- Closes the rear of a servo motor's body, holds the rear bearing and carries the encoder.
- Datum: the body's rear face, shaft axis; depths run rearwards.
- Body: 59 mm high, 61 mm wide, notched corners; register bore 32 mm, 3.2 mm deep.
- Four M3 tie screws at (±15.5, ±25.5), heads at the rear; a 2 mm dowel at (0, −24).
- Bearing: 26 × 8, from 2 to 10 mm deep, its outer ring fixed. The inner ring is 15.1 mm across and turns.
- Encoder carrier: seat at 10.5 mm, 32 mm centring bore 2.5 mm deep, two M2.5 screws at (±22, 0).
- Cover: stops at 10.5 mm; four M3 screws at (±25.5, ±13.5), ending 1 mm deep. Its gasket lies at 3.5 mm.
- Earth: an M3 stud at (−17, 15.7) presses a wire's ring on the front face. Four steel tubes, 5 mm across, stand round the tie screws and press on the same face; they take the clamp load and carry the earth on to the stator core and the flange.
- Loads: 137 N radial, 143 N rearwards; up to 85 °C.
- 30,000 a year.

Bearing and encoder need one common axis, and many screws need metal at different heights. A die casting in A380 gives the shape, and turning gives the fits.

The plate is 3.5 mm thick, to suit the gasket's level. The bearing is 8 mm wide, so its seat runs from a 3 mm front spigot into a raised centre. The seat measures 26.04 mm, which leaves 0.02 mm all round for adhesive. Thrust doesn't rely on that bond: the ring backs onto a shoulder with a 22 mm hole, which supports the outer ring and clears the inner one.

A 31.96 mm pilot behind it centres the carrier. A pad across the centre holds the carrier's screws, and four 6.5 mm bosses take the cover's, with over 9 mm of thread. Pad and bosses end at the same 10.5 mm, so one facing cut finishes them all.

Every small hole goes right through. The outside is painted, but the front face stays bare under the earth ring and under the ends of the four tubes, or core and flange would lose their earth.

The model, in build123d:

```python
"""Rear bracket."""

import math
from functools import cache
from build123d import *

SIZE = 60
HALF = SIZE / 2
TOP_EDGE = (19.3, HALF)  # where the flat top ends
NOTCH = (20.5, 22.1)  # bottom of the corner notch, which clears the 8.5 head of an M5 socket screw
SIDE_EDGE = (HALF, 16.6)  # where the crowned side begins
CROWN = 1
NOTCH_R, EDGE_R = 4.5, 1.5
DRAFT, CAST_DRAFT, CORE_DRAFT = 0.6, 1.5, 3.5
STOCK, ROOT_R = 0.5, 0.6  # left on the casting for turning, and the radius in cast corners
SPIGOT_PLAY = 0.04
LEAD_IN = 0.4
TIES = [(sx * 15.5, sy * 25.5) for sx in (1, -1) for sy in (1, -1)]
TIE_HOLE_D = 3.4
DOWEL_D = 2
REAR_DOWEL = (0, -24)
REAR_BEARING = (10, 26, 8, 15.1)
REAR_BEARING_AT = 56
SEAT_PLAY = 0.02
BODY_AT, BRACKET_AT = 8.5, 54
BODY_L = BRACKET_AT - BODY_AT
EARTH_STUD = (-17, 15.7)
PLATE_T, REAR_SPIGOT_D, REAR_SPIGOT_H = 3.5, 32, 3
SEAT_AT, SEAT_D, CARRIER_PILOT_D, CARRIER_PILOT_H, BRACKET_HOLE_D = 64.5, 36, 32, 2, 22
BOSS_D = 6.5
COVER_SCREWS = [(sx * 25.5, sy * 13.5) for sx in (1, -1) for sy in (1, -1)]
CARRIER_SCREWS = [(22, 0), (-22, 0)]
SMALL_SCREW_D = 2.5
COVER_SCREW_D = 3
BODY_TOP = HALF - BODY_L * math.tan(math.radians(DRAFT))
tan = lambda degrees: math.tan(math.radians(degrees))


def drafted(sketch, z0, z1, angle):
    """The sketch's solid from z0 to z1, narrowing on the way by angle."""
    way = Vector(0, 0, math.copysign(1, z1 - z0))
    solids = [Solid.extrude(face.moved(Pos(0, 0, z0)), (0, 0, z1 - z0)) for face in sketch.faces()]
    return Part([s.draft([f for f in s.faces() if abs(f.normal_at().Z) < 0.1], Plane((0, 0, z0), z_dir=way), angle) for s in solids])


def cone(d, z0, z1, angle, at=(0, 0)):
    """A round of diameter d at z0, narrowing toward z1 by angle."""
    plane, h = Plane((*at, z0), x_dir=(1, 0, 0), z_dir=(0, 0, z1 - z0)), abs(z1 - z0)
    return Solid.make_cone(d / 2, d / 2 - h * tan(angle), h, plane) if angle else Solid.make_cylinder(d / 2, h, plane)


def section(points):
    """A half section (radius, z), to be revolved about z."""
    return Face(Wire.make_polygon([(r, 0, z) for r, z in points]))


def core(d, z0, z1, angle):
    """The steel that forms a cast bore, with a rounded nose."""
    pin = cone(d, z0, z1, angle)
    return pin.fillet(ROOT_R, [e for e in pin.edges() if abs(e.center().Z - z1) < 0.01])


def roots(part, *levels):
    """The edges where bosses rise from the flat faces at these levels."""
    faces = [f for f in part.faces().filter_by(Plane.XY) if any(abs(f.center().Z - z) < 0.01 for z in levels)]
    return [edge for face in faces for wire in face.inner_wires() for edge in wire.edges()]


@cache
def outline(inset=0):
    """The motor's cross-section: flat top and bottom, crowned sides, four notches."""
    top = [SIDE_EDGE, NOTCH, TOP_EDGE] + [(-x, y) for x, y in (TOP_EDGE, NOTCH, SIDE_EDGE)]
    with BuildSketch() as sketch:
        with BuildLine():
            for s in (1, -1):
                Polyline([(s * x, s * y) for x, y in top])
                ThreePointArc((s * HALF, -s * SIDE_EDGE[1]), (s * (HALF + CROWN), 0), (s * HALF, s * SIDE_EDGE[1]))
        make_face()
        if inset:
            offset(amount=-inset, kind=Kind.INTERSECTION)
        corners = sketch.vertices().sort_by(lambda v: math.hypot(v.X, v.Y))
        fillet(corners[:4], NOTCH_R + inset)
        fillet([v for v in sketch.vertices() if any((v.center() - c.center()).length < 0.01 for c in corners[4:])], max(EDGE_R - inset, 0.9))
    return sketch.sketch


SEAT = SEAT_AT - BRACKET_AT
BEARING_FLOOR = REAR_BEARING_AT + REAR_BEARING[2] - BRACKET_AT


def bracket_front_profile():
    r, seat, end = (REAR_SPIGOT_D - SPIGOT_PLAY) / 2, (REAR_BEARING[1] + 2 * SEAT_PLAY) / 2, -REAR_SPIGOT_H
    return [(BRACKET_HOLE_D / 2, BEARING_FLOOR), (seat, BEARING_FLOOR), (seat, end + LEAD_IN), (seat + LEAD_IN, end), (r - LEAD_IN, end), (r, end + LEAD_IN), (r, 0)]


def bracket_rear_profile():
    r, end = CARRIER_PILOT_D / 2 - 0.02, SEAT + CARRIER_PILOT_H
    return [(r, SEAT), (r, end - LEAD_IN), (r - LEAD_IN, end), (BRACKET_HOLE_D / 2, end)]


def bracket_cores():
    floor = BEARING_FLOOR - STOCK
    return [core(REAR_BEARING[1] - STOCK, -REAR_SPIGOT_H - STOCK, floor, 3), cone(BRACKET_HOLE_D - STOCK, floor, SEAT + CARRIER_PILOT_H + STOCK, 6)]


@cache
def bracket_casting():
    top, end = SEAT + STOCK, SEAT + CARRIER_PILOT_H + STOCK
    with BuildSketch() as pad:
        SlotCenterToCenter(2 * CARRIER_SCREWS[0][0], BOSS_D)
    with BuildPart() as casting:
        add(drafted(outline(HALF - BODY_TOP - 0.05), -STOCK, PLATE_T, CAST_DRAFT))
        add(cone(REAR_SPIGOT_D + 2 * STOCK + 0.2, -STOCK, -REAR_SPIGOT_H - STOCK, CORE_DRAFT))
        add(cone(SEAT_D, PLATE_T, top, 2))
        add(cone(CARRIER_PILOT_D + 2 * STOCK + 0.2, top, end, CORE_DRAFT))
        add(drafted(pad.sketch, PLATE_T, top, 2))
        add([cone(BOSS_D, PLATE_T, top, 2, at) for at in COVER_SCREWS])
        fillet(roots(casting, -STOCK, PLATE_T), ROOT_R)
        add(bracket_cores(), mode=Mode.SUBTRACT)
    return casting.part


with BuildPart() as bracket:
    add(bracket_casting())
    revolve(section(bracket_front_profile() + [(SIZE, 0), (SIZE, SEAT)] + bracket_rear_profile()), Axis.Z, mode=Mode.INTERSECT)
    for places, d in (([*TIES, EARTH_STUD], TIE_HOLE_D), (COVER_SCREWS, COVER_SCREW_D), (CARRIER_SCREWS, SMALL_SCREW_D), ([REAR_DOWEL], DOWEL_D)):
        with Locations(*places):
            Hole(d / 2)

result = bracket.part
```
